Both drive wheels of a small indoor robot sit on swing arms, and the arms share one fixed axis across the chassis. Design the shaft for it. It has to keep the two wheels parallel while each arm swings by itself.

Measured from the robot's middle, forked blocks hold the shaft in 12 H7 bores. Their 8 mm cheeks are centred at ±130.7 and ±167.3. The arms turn on plastic bushes of 12 mm bore, with middles at ±139.5 and ±158.5, about 7 degrees each way. The shaft itself must not turn. A 4 mm spring pin, 24 long, goes across through the outer cheek of one block only, so the other end can float.

In a hard bump the outer bush presses with 1,460 N and the inner one with 910 N the opposite way. The underside gets wet when floors are mopped. It goes in from the side, and I don't want a right and a wrong end. 300 a year.

Straightness and a smooth surface matter most here, so I start from drawn stainless bar (304), face and chamfer the ends, and grind it centreless along its whole length. A plain cylinder without shoulders allows that, and also lets it slide through both blocks from the side. Stainless is there to resist rust under the bushes, where mop water stays. 304 does that without any hardening. 420 does it well only once it is hardened, and drawn bar is soft, so a shaft of it could rust there. Plastic bushes don't need a hard shaft.

The ground diameter is 11.96, so the play comes off the shaft and the bores stay standard. It is 346 long and stands 1.7 mm out of each outer cheek.

In the bump, the outer cheek carries about 890 N at 8.8 mm from the bush's middle. That is 7,830 N mm on a section modulus of 168 mm³, or 47 MPa, which is low: even soft 304 yields only at about 200 MPa.

There is a 4 mm cross hole at 167.3 from the middle at both ends, though only one gets a pin. So the shaft fits either way round.

CAD program (CadQuery, mm):

```python
"""Pivot shaft."""

import cadquery as cq

SIDES = (1, -1)
ARM_X = 149
ARM_W = 26
PIVOT_D = 12
SHAFT_L = 346
CROSS_PIN_D = 4
CHEEK_T = 8
FORK_GAP = ARM_W + 2.6
CHEEK_AT = (FORK_GAP + CHEEK_T) / 2
CROSS_PIN_X = ARM_X + CHEEK_AT  # one pin fixes the shaft in the left block's outer cheek; shaft and blocks are drilled at both ends, and go in either way round

PIVOT_R = PIVOT_D / 2 - 0.02  # 304 stainless bar, ground centreless; the play comes off the shaft

cross_pins = (
    cq.Workplane("XZ")
    .pushPoints([(0, s * CROSS_PIN_X) for s in SIDES])
    .circle(CROSS_PIN_D / 2)
    .extrude(PIVOT_D, both=True)
)

shaft = (
    cq.Workplane("XY")
    .cylinder(SHAFT_L, PIVOT_R)
    .edges("%CIRCLE")
    .chamfer(0.8)
    .cut(cross_pins)
)

result = shaft
```
